In each finger of a robot hand this part makes the outer joint bend together with the knuckle. It connects two 2 mm pins 31.73 mm apart, one in a 2.2 mm wide slot of the fixed knuckle bracket, the other in a 2.75 mm slot of the fingertip's fork, which it shares with a spring's loop of 0.45 mm wire. A 70 N blow on the fingertip, 37.5 mm from the joint, meets the part on a 6 mm arm and presses it endways with about 440 N; it rocks on both pins at every grip, indoors, and 2,000 are needed a year.

The load is 70 × 37.5 / 6 = 440 N in compression, so buckling is the first question. A flat strip 2 mm thick and 2.8 mm wide bends most easily across its thickness. There its Euler load is π² × 193,000 × 1.87 / 31.7² = 3,500 N. But that is 625 MPa, and 304 yields at about 205 MPa, so the strip is too short for Euler's formula. Its length is 55 times its radius of gyration, and Johnson's formula gives 205 × (1 − 205 × 55² / (4 × π² × 193,000)) = 188 MPa. The plain stress is 440 / 5.6 = 79 MPa, so the strip bears 2.4 times the load.

The same 2 mm leaves 0.1 mm on each side in the bracket's slot and room for the spring's loop in the fork. The eyes are wider than the strip, with radii of 2.1 mm at the bracket and 2.6 mm at the fork, and run into it with 4 mm fillets.

A flat outline is cut from 304 sheet without any tool of its own. Only the two bores need accuracy, and they are reamed to 2.03 mm.

The part in FreeCAD (millimetres):

```python
"""Finger link."""

import math
import FreeCAD as App
import Part
from FreeCAD import Vector

PIN_D = 2
RUN = 0.03
LINK_T = 2
MIDDLE_JOINT = (3, 32)
LINK_ROOT, LINK_RIVET = (6.1, -3.7), (-4.9, -5)  # from the knuckle, and from the middle joint
LINK_W, LINK_EYES = 2.8, (2.1, 2.6)


def plus(a, b):
    return (a[0] + b[0], a[1] + b[1])


FINGER_LINK = math.dist(LINK_ROOT, plus(MIDDLE_JOINT, LINK_RIVET))


def link(long, thick, wide, eyes, bores):
    """A flat link along y, with an eye at each end."""
    fillet = 4
    z = -thick / 2
    ends = []
    neck = []  # y where the straight sides begin and end
    for y, r, inward in zip((0, long), eyes, (1, -1)):
        # centre of the fillet, seen from the eye
        cx = wide / 2 + fillet
        cy = math.sqrt((r + fillet) ** 2 - cx ** 2)
        half = math.atan2(cy, cx) / 2
        tx, ty = cx * r / (r + fillet), cy * r / (r + fillet)
        mx, my = cx - fillet * math.cos(half), cy - fillet * math.sin(half)
        eye = Part.Arc(Vector(-inward * tx, y + inward * ty, z),
                       Vector(0, y - inward * r, z),
                       Vector(inward * tx, y + inward * ty, z)).toShape()
        first, last = [Part.Arc(Vector(side * tx, y + inward * ty, z),
                                Vector(side * mx, y + inward * my, z),
                                Vector(side * wide / 2, y + inward * cy, z)).toShape()
                       for side in (-inward, inward)]
        ends.append([first, eye, last])
        neck.append(y + inward * cy)
    right = Part.LineSegment(Vector(wide / 2, neck[0], z), Vector(wide / 2, neck[1], z)).toShape()
    left = Part.LineSegment(Vector(-wide / 2, neck[1], z), Vector(-wide / 2, neck[0], z)).toShape()
    shape = Part.Face(Part.Wire(ends[0] + [right] + ends[1] + [left]))
    flat = shape.extrude(Vector(0, 0, thick))
    for y, d in zip((0, long), bores):
        flat = flat.cut(Part.makeCylinder(d / 2, thick + 2, Vector(0, y, z - 1)))
    return flat


def make_finger_link():
    return link(FINGER_LINK, LINK_T, LINK_W, LINK_EYES, (PIN_D + RUN, PIN_D + RUN))


result = make_finger_link()
Part.show(result)
```
